Syringes lie in an open V on a laboratory pump, and this part presses them down. It sits on top of an upright post that is sprung downward. The user lifts the post and turns it to clear the V. Heights are from the V's apex.

- V: 90 degrees, level, its centre line 28 mm from the post's axis.
- Barrels: 8 to 36 mm outside, so their tops lie at 9.7 to 43.5 mm.
- The V's near side has a slot 14 mm wide, from the front to the centre line, floor at 7 mm. Lowered into it, the part must not turn. The far side is whole.
- Post: 8 mm, with a shoulder under the part. Above that stands a 5 mm stud, 20 mm long, plain for 4 mm and then M5. A knob screws onto its end and needs at least 5 mm of it.
- Turned away by 180 degrees, the part must let a 36 mm barrel pass straight down.
- Swung sideways, it may reach 38 mm from the post's axis.
- Force: up to 14 N at the barrel.
- Gloved hands, drips, 70% ethanol.
- Yearly need: 400.

One arm has to reach every barrel from 8 to 36 mm, so its length is the size that matters most.

- **Reach 36.5 mm.** The tip passes the V's centre by 8.5 mm and comes to rest on the far flank at about 8.1 mm, under the smallest barrel's top at 9.7. An arm 2 mm longer would rest at 10.1 and leave that barrel loose. It also keeps within the 38 mm for swinging.
- **Width 13 mm.** In the 14 mm slot this leaves 0.5 mm a side, so the lowered arm can't turn.
- **Tail 7 mm.** With the arm turned away, a 36 mm barrel comes within 10 mm of the post's axis and passes the tail by 3 mm.
- **Height 14 mm.** The lower 5 mm of the hole is plain, 5.2 mm wide, and clears the stud's plain part, so the shoulder seats. Above it are 9 mm of M5 thread, and 6 mm of stud remain for the knob. Strength is no issue: 14 N x 28 mm on 8 x 14 mm beside the hole gives 1.5 MPa.

It is milled from 6061-T6 and hard anodised, with the upper and lower edges broken 0.4 mm for gloves. The tail's two upright corners are broken 0.4 mm too, because left sharp they can tear a glove.

The part in FreeCAD (millimetres):

```python
"""Clamp arm.

The origin is on the post's axis at the arm's underside, not at the V's apex; Y points to the tip and Z up.
"""

import FreeCAD as App
import Part
from FreeCAD import Vector

BREAK = 0.4  # break on the upper and lower edges and the tail's upright corners
ARM_W, ARM_H, ARM_REACH = 13, 14, 36.5
ARM_TAIL = 7
STUD_D = 5
ARM_HOLE = 5.2
ARM_PLAIN = 5


def arm_outline():
    r = ARM_W / 2
    y = ARM_REACH - r
    sides = Part.makePolygon([
        Vector(-r, y, 0),
        Vector(-r, -ARM_TAIL, 0),
        Vector(r, -ARM_TAIL, 0),
        Vector(r, y, 0),
    ])
    end = Part.Arc(Vector(r, y, 0), Vector(0, ARM_REACH, 0), Vector(-r, y, 0)).toShape()
    return Part.Face(Part.Wire(sides.Edges + [end]))


arm = arm_outline().extrude(Vector(0, 0, ARM_H))
# all edges of the top and bottom faces, and the tail's two upright ones
arm = arm.makeChamfer(BREAK, [e for e in arm.Edges if e.BoundBox.ZLength < ARM_H / 2 or e.BoundBox.YMax < 0])
arm = arm.cut(Part.makeCylinder(STUD_D / 2, ARM_H))
arm = arm.cut(Part.makeCylinder(ARM_HOLE / 2, ARM_PLAIN))

result = arm
Part.show(result)
```
